Each hub-motor wheel of an indoor robot needs a cover on its inner side that carries one of its two bearings, half of a 250 N wheel load, and turns with the rim at up to 253 rpm while drips stay out; that makes 600 a year. Measured from the wheel's mid-plane, the rim (90 mm bore, 102 mm outside) ends at 30 mm with six M3 threads on a 96 mm circle, the magnets end at 23 mm, the 17 × 35 × 10 mm bearing starts at 31 mm, and a fixed arm stands at 46 mm. The still 17 mm axle passes out through the cover, an 87 × 1.5 mm O-ring seals against the rim's bore, and a code disc, 68 mm across and 0.6 mm thick, must run true with its face at 30.4 mm. Inside the cover stand the motor's still sensor board, 80 mm across, which reaches 26.6 mm, and on it the disc's reader, which reaches 29.4 mm.

Bearing, code disc and rim must share one axis, so I turn the cover from 6061-T6. An 89.88 mm spigot centres it in the rim and ends 2 mm short of the magnets. Its groove, 87.7 mm across, squeezes the O-ring from 1.5 to 1.15 mm.

The outer ring turns under the load and would creep in a loose seat. The seat is therefore 34.98 mm, an N7 press fit, and takes retaining compound because aluminium grows more than steel when warm. A 68.06 mm recess beside it centres the disc.

A 3 mm flange takes the six screws, whose heads sink into 6 mm seats cut in the cone. The cone ends at 44 mm, which leaves 2 mm to the fixed arm. The axle has an 18 mm hole, so the turning cover does not touch it; the sealed bearing behind it keeps drips out.

The part in build123d (millimetres):

```python
"""Inner cover."""

from build123d import *

CLEAR = {2.2: 2.6, 2.5: 2.9, 3: 3.4, 4: 4.5, 5: 5.5, 6: 6.6, 8: 9}
TYRE_W = 60
RIM_D, RIM_BORE, COVER_FLANGE, COVER_Z, CONE_D, CONE_TOP_D = 102, 90, 3, 44, 95, 78
COVER_PCD = 96
COVER_SCREWS = 6
COVER_SEAT_D = 6
AXLE_HOLE = 18
SPIGOT_Z, SPIGOT_BORE, SEAL_Z, SEAL_W, SEAL_D = 25, 84, 27.5, 2.1, 87.7
BEARING_D = 35
BEARING_W = 10
BEARING_Z = 31
RELIEF_D = 28
DISC_D = 68
DISC_T = 0.6
COVER_HOLES = [Rot(0, 0, 360 * k / COVER_SCREWS) * Pos(COVER_PCD / 2, 0) for k in range(COVER_SCREWS)]


def outline(*corners):
    """A polygon. A corner given as (x, y, r) is rounded."""
    with BuildSketch() as shape:
        Polygon(*[c[:2] for c in corners], align=None)
        for x, y, *r in corners:
            if r:
                fillet(shape.vertices().sort_by_distance((x, y, 0))[0], r[0])
    return shape.sketch


def oblong(x0, x1, y0, y1, *r):
    return outline((x0, y0, *r), (x1, y0, *r), (x1, y1, *r), (x0, y1, *r))


def holes(places, d, reach=8):
    with Locations(*places):
        Cylinder(d / 2, 2 * reach, mode=Mode.SUBTRACT)


def turned(*corners, mode=Mode.ADD):
    revolve(Plane.XZ * outline(*corners), Axis.Z, mode=mode)


def cover_profile():
    """The outside of a motor cover, from the spigot's end to the top of the cone."""
    r, z = RIM_BORE / 2 - 0.06, TYRE_W / 2
    return [(r - 0.5, SPIGOT_Z), (r, SPIGOT_Z + 0.5), (r, z), (RIM_D / 2, z), (RIM_D / 2, z + COVER_FLANGE), (CONE_D / 2, z + COVER_FLANGE), (CONE_TOP_D / 2, COVER_Z)]


def cover_bore():
    """A recess centres the code disc. The outer rings turn under the load, in warm aluminium, so their seat is N7 and takes retaining compound."""
    r, floor, disc, face = BEARING_D / 2 - 0.009, BEARING_Z + BEARING_W, DISC_D / 2 + 0.03, BEARING_Z - DISC_T
    return [(SPIGOT_BORE / 2, SPIGOT_Z), (SPIGOT_BORE / 2, face), (disc, face), (disc, BEARING_Z), (r + 0.5, BEARING_Z), (r, BEARING_Z + 0.5), (r, floor), (RELIEF_D / 2, floor), (RELIEF_D / 2, floor + 1)]


def make_outer_cover():
    with BuildPart() as cover:
        turned(*cover_profile(), (0, COVER_Z), (0, cover_bore()[-1][1]), *reversed(cover_bore()))
        revolve(Plane.XZ * oblong(SEAL_D / 2, RIM_BORE / 2, SEAL_Z - SEAL_W / 2, SEAL_Z + SEAL_W / 2), Axis.Z, mode=Mode.SUBTRACT)
        holes([place * Pos(0, 0, TYRE_W / 2) for place in COVER_HOLES], CLEAR[3], 4)
        holes([place * Pos(0, 0, TYRE_W / 2 + COVER_FLANGE + 10) for place in COVER_HOLES], COVER_SEAT_D, 10)
    return cover.part


with BuildPart() as cover:
    add(make_outer_cover())
    holes([Pos(0, 0, COVER_Z)], AXLE_HOLE)

result = cover.part
```
